- Connects a dispensing valve to its needle and forms the seat on which the valve shuts.
- Datum: outer face of a spacing collar, 15.2 mm ahead of the valve; the collar's bore is 6.1 mm.
- Valve outlet: M6, its floor 23 mm behind the datum, sealed there by an O-ring 3 × 1 squeezed to 0.8 mm.
- Valve stem: 1.6 mm across with a 90 degree point, which stands 9.5 mm ahead of the datum when shut. A spring closes it.
- Needle hub: M4 thread 4.5 mm long, then a nose 3.2 mm across and 2 mm long, sealed ahead of the nose by an O-ring 1.2 × 1 squeezed to 0.8 mm. The hub's face is 8.5 mm across. The needle's bore is 0.4 mm, over 23 mm.
- Adhesive at 3 bar; as little as possible may drip after closing.
- Operators change needles with spanners; the holder is tightened to 1 N m.
- 10 a year.

What drips is what lies beyond the seat, so the seat belongs close to the needle. A 1 mm hole meets the 90 degree point 0.5 mm behind its tip, exactly 9 mm ahead of the shoulder. Beyond it lie 1.3 mm³ in the hole, 0.9 in the O-ring and 2.9 in the needle: about 5 microlitres.

303 stainless resists adhesives and solvents and turns well. The bar is turned and drilled, then two flats 10 mm apart are milled for the spanner that holds the part during a needle change.

The stem is M6 and 22.2 mm long, so it ends 0.8 mm above the valve's floor. Its 3 mm bore leaves adhesive a path round the valve stem. The thread's root is the weakest section: 830 N over 10.8 mm² is 77 MPa. The needle's socket is 7.3 mm deep, for thread, nose and squeezed ring. The front tapers from 11.5 to 8.5 mm to meet the hub.

The model, in build123d:

```python
"""Nozzle holder."""

from build123d import *

TAP_DRILL = {2.5: 2.05, 3: 2.5, 4: 3.3, 5: 4.2, 6: 5, 8: 6.8}
DRILL_POINT = 0.18  # length of a 140 degree point, over the drill's diameter
HEAD_L = 112
HEAD_PLAY = 0.2
VALVE_Y = (-51, 43)
COLLAR_L = 10
HOLDER_D, HOLDER_L, HOLDER_CONE, HOLDER_TIP, HOLDER_THREAD, HOLDER_THREAD_L = 11.5, 18, 2, 8.5, 6, 7
HOLDER_FLATS, HOLDER_FLATS_L = 10, 6  # a spanner holds it while the needle is changed
HOLDER_INLET, SEAT_D, SEAT_AT = 3, 1, 9  # the valve's stem shuts on a seat in the holder, 5 microlitres from the needle's tip
NEEDLE_THREAD = 4
NEEDLE_THREAD_L = 4.5
HUB_NOSE_L = 2
RING_GAP = 0.8
HUB_DEEP = NEEDLE_THREAD_L + HUB_NOSE_L + RING_GAP


def block(x, y, z, mode=Mode.ADD, r=0, along=Axis.Z):
    """A box between three pairs of limits, its edges along one axis rounded."""
    with BuildPart(mode=Mode.PRIVATE) as box:
        with Locations((sum(x) / 2, sum(y) / 2, sum(z) / 2)):
            Box(abs(x[1] - x[0]), abs(y[1] - y[0]), abs(z[1] - z[0]))
        if r:
            fillet(box.edges().filter_by(along), r)
    add(box.part, mode=mode)


def span(width, middle=0):
    return (middle - width / 2, middle + width / 2)


def spun(outline):
    """The solid that an outline of (radius, z) sweeps about z."""
    with BuildPart(mode=Mode.PRIVATE) as solid:
        with BuildSketch(Plane.XZ):
            Polygon(*outline, align=None)
        revolve(axis=Axis.Z)
    return solid.part


def rod(d, z, spots=((0, 0),), mode=Mode.ADD):
    with Locations(*[(x, y, sum(z) / 2) for x, y in spots]):
        Cylinder(d / 2, abs(z[1] - z[0]), mode=mode)


COLLAR_REACH = HEAD_L / 2 + VALVE_Y[0] + HEAD_PLAY  # with COLLAR_L, the spacing collar's 15.2 mm from the valve to the datum


def holder_outline():
    stem, end = HOLDER_THREAD / 2, -COLLAR_L - COLLAR_REACH - HOLDER_THREAD_L
    return [(stem - 0.7, end), (stem, end + 0.7), (stem, 0), (HOLDER_D / 2, 0), (HOLDER_D / 2, HOLDER_L - HOLDER_CONE), (HOLDER_TIP / 2, HOLDER_L)]


def inlet_end():
    """The drill's point leads from here to the seat."""
    return SEAT_AT - DRILL_POINT * (HOLDER_INLET - SEAT_D)


outline = holder_outline()
with BuildPart() as holder:
    add(spun([(HOLDER_INLET / 2, outline[0][1]), *outline, (SEAT_D / 2, HOLDER_L), (SEAT_D / 2, SEAT_AT), (HOLDER_INLET / 2, inlet_end())]))
    rod(TAP_DRILL[NEEDLE_THREAD], (HOLDER_L - HUB_DEEP, HOLDER_L), mode=Mode.SUBTRACT)
    rod(NEEDLE_THREAD, (HOLDER_L - NEEDLE_THREAD_L - 1, HOLDER_L), mode=Mode.SUBTRACT)  # M4 for the needle's hub
    for side in (-1, 1):
        block((side * HOLDER_FLATS / 2, side * HOLDER_D), span(HOLDER_D), (0, HOLDER_FLATS_L), Mode.SUBTRACT)

result = holder.part
```
